This upright shaft takes the output of a small worm reducer up to the pinion that turns a welding positioner's table. Heights are from the top of its only bearing, 15 x 32 x 9 mm. The pinion sits directly on that bearing's inner ring, with a 14 mm bore 17 mm long and a 5 mm keyway; a washer clamps it from above. The reducer's hollow shaft, also 14 mm with a 5 mm keyway, runs from -83.5 to -146.5 mm, and between the two the shaft passes a 28 mm hole. Peak torque is 20 Nm at up to 45 rpm, with a tooth force of 930 N at +13 mm. The bearing must locate the shaft endwise, not the reducer. Build 400 a year.

The weak spot is the pinion's keyseat, which starts 1 mm above the bearing. On the 11 mm core left there, 930 N at 12 mm bends to 85 MPa and 20 Nm twists to 77 MPa. C45 carries this without hardening.

The bearing seat is ground 0.01 mm over size for a firm grip. Below it a 19 mm collar gives the inner ring a shoulder and runs down to 2 mm above the reducer's hollow shaft. That gap lets the lower end float, so only the bearing sets the height.

The top ends 0.5 mm below the pinion's clamping face, so the washer and its M5 screw press pinion, ring and collar together. The keyseats are 14 mm long at the pinion and 40 mm in the reducer, both on one side so that they are milled in one set-up. The shaft is turned on the tailstock.

CAD program (CadQuery, mm):

```python
"""Pinion shaft, top up. The top of the bearing, from which the brief counts heights, is at z = 62 (SLEEVE_TOP)."""

import math
import cadquery as cq

CHAMFER = 0.5  # lead-in of bores, spigots and shaft ends
SLIP = 0.05  # play of pilots and keyed seats, off the shaft
BEARING_GRIP = 0.01  # ground seat of the bearing's inner ring, m5; the outer ring slides into H7
PITCH = {3: 0.5, 4: 0.7, 5: 0.8, 6: 1, 8: 1.25}
TAP_DRILL = {3: 2.5, 4: 3.3, 5: 4.2, 6: 5, 8: 6.8}
DRILL_POINT = 140
TABLE_T = 14
TABLE_TOP = 112
TABLE_UNDER = TABLE_TOP - TABLE_T
SLOT_ROOM = 12  # free under the table's clamping slots, for an M8 nut or cap head on its washer
SLEEVE_TOP = 62
GUARD_T = 1.5
GUARD_GAP = 1.5
LID_Z = TABLE_UNDER - SLOT_ROOM - GUARD_T
GEAR_TOP = LID_Z - GUARD_GAP
SHAFT_KEY, SHAFT_KEY_DEPTH, LONG_KEY_L = (5, 5, 14), 3, 40  # DIN 6885
SMALL_BEARING = (15, 32, 9)  # ISO 15, 6002
SHAFT_D = 14
SHAFT_COLLAR = 19
END_WASHER_T = 4
SHAFT_FLOAT = 2  # the 6002 alone locates the pinion shaft, whose keyed end slides in the reducer
MOUNT_T = 6
MOUNT_TOP = -19
REDUCER_T = 56
REDUCER_TOP = MOUNT_TOP - MOUNT_T
HOLLOW_L = 63
HOLLOW_TOP = REDUCER_TOP + (HOLLOW_L - REDUCER_T) / 2
SHAFT_END = HOLLOW_TOP - HOLLOW_L + CHAMFER


def turned(profile):
    """A solid turned about the z axis from its half section (r, z)."""
    return cq.Workplane("XZ").polyline(profile).close().revolve(360, (0, 0, 0), (0, 1, 0))


def drilled_depth(size, depth):
    return depth + 3 * PITCH[size]


def blind_thread(size, depth):
    """A blind tapped hole below z = 0, with the tap drill's run-on and point."""
    r, end = TAP_DRILL[size] / 2, drilled_depth(size, depth)
    point = r / math.tan(math.radians(DRILL_POINT / 2))
    return turned([(0, 0), (size / 2, 0), (size / 2, -depth), (r, -depth), (r, -end), (0, -end - point)])


def keyseat(width, length, height, radius, depth, z):
    """The cutter of a round-ended keyseat on the +x side of a shaft, from its floor outwards."""
    return cq.Workplane("YZ").workplane(offset=radius - depth).center(0, z).slot2D(length, width, 90).extrude(height)


SMALL_BEARING_Z = SLEEVE_TOP - SMALL_BEARING[2]
SHAFT_TOP, SHAFT_SHOULDER, SHAFT_THREAD = GEAR_TOP - END_WASHER_T - CHAMFER, HOLLOW_TOP + SHAFT_FLOAT, 10
LONG_KEY_Z = REDUCER_TOP - REDUCER_T / 2
PINION_KEY_Z = SLEEVE_TOP + SHAFT_KEY[2] / 2 + 1
PINION_SEAT = SMALL_BEARING[0] + BEARING_GRIP


def pinion_shaft_profile(seat=PINION_SEAT):
    keyed = (SHAFT_D - SLIP) / 2
    return [(0, SHAFT_END), (keyed, SHAFT_END), (keyed, SHAFT_SHOULDER), (SHAFT_COLLAR / 2, SHAFT_SHOULDER), (SHAFT_COLLAR / 2, SMALL_BEARING_Z),
            (seat / 2, SMALL_BEARING_Z), (seat / 2, SLEEVE_TOP - 1), (keyed, SLEEVE_TOP - CHAMFER), (keyed, SHAFT_TOP), (0, SHAFT_TOP)]


shaft = (
    turned(pinion_shaft_profile())
    .edges(cq.selectors.RadiusNthSelector(-1)).edges("<Z").chamfer(CHAMFER)
    .faces("<Z").edges().chamfer(1)
    .faces(">Z").edges().chamfer(CHAMFER)
)
for length, z in ((SHAFT_KEY[2], PINION_KEY_Z), (LONG_KEY_L, LONG_KEY_Z)):
    shaft = shaft.cut(keyseat(SHAFT_KEY[0], length, SHAFT_KEY[1], SHAFT_D / 2, SHAFT_KEY_DEPTH, z))
shaft = shaft.cut(blind_thread(5, SHAFT_THREAD).translate((0, 0, SHAFT_TOP)))

result = shaft
```
